- Takes 160 A from a cable lug to a fuse blade, and grips that blade.
- Datum: fixing screw's axis on the flat plastic seat; y toward the cable, z up.
- Blade: 6 mm thick, pushed down from above. Seated, it fills z = 14.5 to 29.5. The jaw's inner end is at y = -8.25; empty opening 3 to 5 mm.
- Lug: M8 bolt at y = 13.5, its 13 mm hexagon head underneath, 10 Nm, one spanner. The seat ends at y = 5.6.
- Fixing: one M3.5 screw from below. Its hole is counterbored in the seat, 5.9 mm wide and 0.9 mm deep. Seat features beside and behind the foot can take twist.
- A steel wire bow passes under the part at y = -4. Its 2.4 mm tips, chamfered 0.3 mm, press inward at z = 23.4, their ends 7.5 mm apart; about 57 N on a blade.
- Fuse pull: 125 N upward.
- Indoor air to 40 °C; 200,000 needed yearly.

Conductivity comes first, since a steel bow supplies most of the grip. So this is 2 mm copper ETP, silvered, made in a progressive die.

The foot is 20 mm wide: 40 mm², or 4 A/mm², and about 35 mm² past the screw hole. It forks into two arms, each bent up along an oblique line and then bent upright into a leaf of 10 × 2 mm. Inside bend radii are 1.6 mm.

The leaves lean in 4° to a throat of about 4.9 mm, so only the throat meets the blade, then flare 20° to a 7.9 mm mouth. That is the jaw at rest, closed by the fitted bow: the leaves alone are formed 0.7 mm wider, to a throat of about 5.6 mm. Blind conical seats outside the leaves locate the bow's tips and leave the inner faces whole.

Two ribs pressed 1.2 mm down stand 13.2 mm apart and hold the bolt's hexagon. The tab is 22 mm wide there, to leave 1.4 mm outside each rib. A 0.7 mm collar gives the M3.5 thread 2.7 mm of length. The prong and the fork's corners give the seat something to key into.

CAD program (CadQuery, mm):

```python
"""Contact."""

import cadquery as cq
from math import copysign, cos, degrees, radians, sin, tan

CLIP_SPAN, STUD_PITCH, OVERALL, SCREW_X = 56.5, 100, 120, 36.5
STRIP, BEND_R = 2, 1.6
MID_R = BEND_R + STRIP / 2
FOOT_W, TAB_CHAMFER, STUD_HOLE = 20, 2.5, 8.4
TAB_W, SHOULDER_Y = 22, 5.7  # 1 more a side beyond the body, for a web outside the stop ribs
LEAF_W, LEAF_H, LEAF_CHAMFER = 10, 29.5, 1
SPLAY, ROOT_BEND = 30, 135
FORK_Y, FORK_R, ROOT_LAND, PRONG_W = 2.8, 0.6, 0.5, 3.6
JAW_GAP = 4.8  # drawn at rest, closed by the fitted spring; the leaves alone are formed 0.7 wider
LEAN = 4  # the leaves lean in, so that only the throat meets the 6 mm blade
FLARE, FLARE_H = 20, 4.5  # the lead-in is bent, not coined
STOP_RIB, STOP_RIB_X = (10, 3, 1.2), 8.1  # the die needs ribs 1.5 thicknesses wide
THREAD_D = 3.5
THREAD_COLLAR = 0.7
HEEL_Y, STUD_Y, TAB_Y = (v / 2 - SCREW_X for v in (CLIP_SPAN, STUD_PITCH, OVERALL))
LEAF_Y = HEEL_Y + LEAF_W / 2
ROOT = cq.Location((FOOT_W / 2, FORK_Y, 0), (0, 0, -SPLAY)) * cq.Location((ROOT_LAND, -LEAF_W / 2, 0))
CROTCH_Y = FORK_Y + (FOOT_W - PRONG_W) / 2 * tan(radians(SPLAY)) - LEAF_W / cos(radians(SPLAY))
LEAF = cq.Location(((JAW_GAP + STRIP) / 2, LEAF_Y, LEAF_H - FLARE_H), (0, -90 - LEAN, 0))
WIRE, BOW_BACK, FLANK_R, FLANK, BOW_LEG = 2.4, 14.4, 20, 33, 3.7
BOW_R, BOW_RISE = 5.2, 4.2  # it runs outside the bent roots
BOW_Y, BOW_Z = -4, -1.6  # its back is trapped under the foot, in a groove of the seat
TIP_R, TIP_L, TIP_EDGE = 3.6, 0.4, 0.3  # the tips are turned in, square to the leaves
SPOT_D, SPOT_CONE = 2.6, 118  # their blind seats are spotted, not coined


def bent(place, angle):
    """Where the strip runs on after a bend that starts at place."""
    radius = copysign(MID_R, angle)
    return place * cq.Location((0, 0, radius), (0, -angle, 0)) * cq.Location((0, 0, -radius))


def leaf_bends():
    """Start, width and angle of a leaf's root, knee, throat and tip. X runs along the strip's middle, Z to its inner face."""
    root = ROOT * cq.Location((0, 0, STRIP / 2))
    slant, leaf = cq.Plane(bent(root, ROOT_BEND)), cq.Plane(LEAF)
    run = (slant.origin - leaf.origin).dot(slant.zDir) / leaf.xDir.dot(slant.zDir)
    fold, fold_dir = leaf.origin + leaf.xDir * run, slant.zDir.cross(leaf.zDir).normalized()
    knee_bend, throat_bend = degrees(slant.zDir.getAngle(leaf.zDir)), LEAN + FLARE
    knee_back, throat_back = (MID_R * tan(radians(angle / 2)) for angle in (knee_bend, throat_bend))
    knee = cq.Location(cq.Plane(fold, fold_dir.cross(slant.zDir), slant.zDir)) * cq.Location((-knee_back, 0, 0))
    knee_end_y = bent(knee, -knee_bend).toTuple()[0][1]
    knee = knee * cq.Location((0, (LEAF_Y - knee_end_y) / fold_dir.y, 0))
    flare = (FLARE_H - STRIP / 2 * sin(radians(FLARE))) / cos(radians(FLARE))
    tip = LEAF * cq.Location((0, 0, 0), (0, throat_bend, 0)) * cq.Location((flare, 0, 0))
    return [(root, LEAF_W, ROOT_BEND), (knee, LEAF_W / fold_dir.y, -knee_bend),
            (LEAF * cq.Location((-throat_back, 0, 0)), LEAF_W, -throat_bend), (tip, LEAF_W, 0)]


def strip_edges(place, width):
    return [cq.Vector(*(place * cq.Location((0, y, 0))).toTuple()[0]) for y in (-width / 2, width / 2)]


def bow_tip():
    """End of the jaw spring's middle line."""
    c, s = cos(radians(FLANK)), sin(radians(FLANK))
    x = BOW_BACK / 2 + BOW_R - FLANK_R * (1 - c) - BOW_LEG * s - TIP_R * c - TIP_L
    z = BOW_R + BOW_RISE + FLANK_R * s + BOW_LEG * c + TIP_R * (1 - s)
    return x, BOW_Y, BOW_Z + z


# One leaf: each bend, and the flat that follows it
bends = leaf_bends()
leaf = cq.Workplane("XY")
for (start, width, angle), (stop, stop_width, _) in zip(bends, bends[1:]):
    radius = copysign(MID_R, angle)
    bend = (
        cq.Workplane(cq.Plane(start * cq.Location((0, 0, 0), (0, 90, 0))))
        .rect(STRIP, width)
        .revolve(abs(angle), (-radius, 0), (-radius, -radius))
    )
    flat = cq.Plane(bent(start, angle) * cq.Location((0, 0, -STRIP / 2)))
    ends = [flat.toLocalCoords(p) for p in strip_edges(stop, stop_width)]
    web = (
        cq.Workplane(flat)
        .polyline([(0, width / 2), (0, -width / 2)] + [(p.x, p.y) for p in ends])
        .close()
        .extrude(STRIP)
    )
    leaf = leaf.union(bend).union(web)
leaf = leaf.faces(">Z").edges("<Y or >Y").chamfer(LEAF_CHAMFER)

# Seat for the spring, whose tip bears in the cone
slope = 1 / tan(radians(SPOT_CONE / 2))
tip_x, tip_y, tip_z = bow_tip()
rim = SPOT_D / 2
seat = (
    cq.Workplane("XY", origin=(tip_x - (WIRE / 2 - TIP_EDGE) * slope, tip_y, tip_z))
    .polyline([(0, 0), (STRIP, 0), (STRIP, rim), (rim * slope, rim)])
    .close()
    .revolve(360, (0, 0), (1, 0))
)
leaf = leaf.cut(seat)

# Forked foot with its keying prong, and the terminal tab
crotch, fork, shoulder = (PRONG_W / 2, CROTCH_Y), (FOOT_W / 2, FORK_Y), (FOOT_W / 2, SHOULDER_Y)
root_edge = [(p.x, p.y) for p in strip_edges(ROOT, LEAF_W)]
foot = (
    cq.Workplane("XY")
    .polyline([(0, HEEL_Y), (PRONG_W / 2, HEEL_Y), crotch, *root_edge, fork, shoulder,
               (TAB_W / 2, SHOULDER_Y), (TAB_W / 2, TAB_Y), (0, TAB_Y)])
    .close()
    .extrude(STRIP)
    .edges(cq.selectors.NearestToPointSelector((*crotch, STRIP / 2))
           + cq.selectors.NearestToPointSelector((*fork, STRIP / 2)))
    .fillet(FORK_R)
    .mirror("YZ", union=True)
    .edges("|Z").edges(">Y")
    .chamfer(TAB_CHAMFER)
    .faces(">Z").workplane(origin=(0, STUD_Y, 0))
    .hole(STUD_HOLE)
)
contact = foot.union(leaf).union(leaf.mirror("YZ"))

# Two ribs, pressed out downward, hold the bolt's hexagon
length, width, height = STOP_RIB
rib = (
    cq.Workplane("YZ", origin=(STOP_RIB_X - width / 2, STUD_Y, 0))
    .polyline([(-length / 2, 0), (length / 2, 0), (length / 2 - height, -height), (height - length / 2, -height)])
    .close()
    .extrude(width)
)
for side in (rib, rib.mirror("YZ")):
    contact = contact.union(side).cut(side.translate((0, 0, STRIP)))

collar = cq.Workplane("XY", origin=(0, 0, -THREAD_COLLAR))
contact = (
    contact
    .union(collar.circle((THREAD_D + STRIP) / 2).extrude(THREAD_COLLAR))
    .cut(collar.circle(THREAD_D / 2).extrude(THREAD_COLLAR + STRIP))
)

result = contact
```
